Two levers in a prosthetic hand, both of glass-filled nylon, each swing 30° on a fixed 5 mm steel pin. Every lever needs a bearing at both ends of its hub, and all four are to be the same piece: 4,000 a year.

The hubs are at least 10.6 mm across at their ends, and at least 1.5 mm of nylon must stay round the bearing. The thinnest hub wall is 4.2 mm deep. Between the hub's face and the frame's boss there is 1.25 mm, and the bearing must also keep the lever from rubbing on that boss.

The worst load on one bearing is 1,200 N, standing still, when the wearer pulls hard with the fingers blocked. Life is a million slow swings, greased once, with some sweat and damp. It must stay put in the nylon.

Slow swings under high load, with grease and damp, suit phosphor bronze on steel. The bore is 5.06 mm and, flange included, 5 mm long, of which a chamfer takes 0.3 mm, so 1,200 N gives 1,200/(5 × 4.7) = 51 MPa at worst.

A 7.04 mm body leaves 1.8 mm of nylon round it, and a length of 4 mm stays inside the thinnest wall. Nylon creeps and a smooth press fit would slacken, so the seat is knurled.

The side gap is taken by a 1 mm flange, 9.5 mm across, which leaves 0.25 mm at each end of the hub, 0.5 mm of end play in all, and keeps nylon off nylon. Body, shoulder and bore are turned in one chucking, so they run true to each other; the flange is faced in a second. Chamfers of 0.3 mm lead the bush into the hub and the pin into the bush at its flange. The pin reaches each lever's second bush from inside the hub, where the bore's edge is plain and the pin's own chamfer leads it in.

The model, in FreeCAD:

```python
"""Pivot bush. The knurl on its body, from 0.5 to 2 mm from the flange, is drawn smooth."""

import FreeCAD as App
import Part
from FreeCAD import Vector

LEAD_IN = 0.3
PIVOT_D = 5
RUN = 0.06
BUSH_PRESS = 0.04
BUSH_D, BUSH_L, FLANGE_D, FLANGE_T = 7, 4, 9.5, 1

body_r = (BUSH_D + BUSH_PRESS) / 2
bore_r = (PIVOT_D + RUN) / 2

flange = Part.makeCylinder(FLANGE_D / 2, FLANGE_T, Vector(0, 0, -FLANGE_T))
body = Part.makeCylinder(body_r, BUSH_L)
bore = Part.makeCylinder(bore_r, FLANGE_T + BUSH_L + 2, Vector(0, 0, -FLANGE_T - 1))
bush = flange.fuse(body).removeSplitter().cut(bore)


def rim(radius, z):
    return [
        e
        for e in bush.Edges
        if isinstance(e.Curve, Part.Circle)
        and abs(e.Curve.Radius - radius) < 1e-4
        and abs(e.Curve.Center.z - z) < 1e-4
    ]


bush = bush.makeChamfer(LEAD_IN, rim(body_r, BUSH_L) + rim(bore_r, -FLANGE_T))

result = bush
Part.show(result)
```
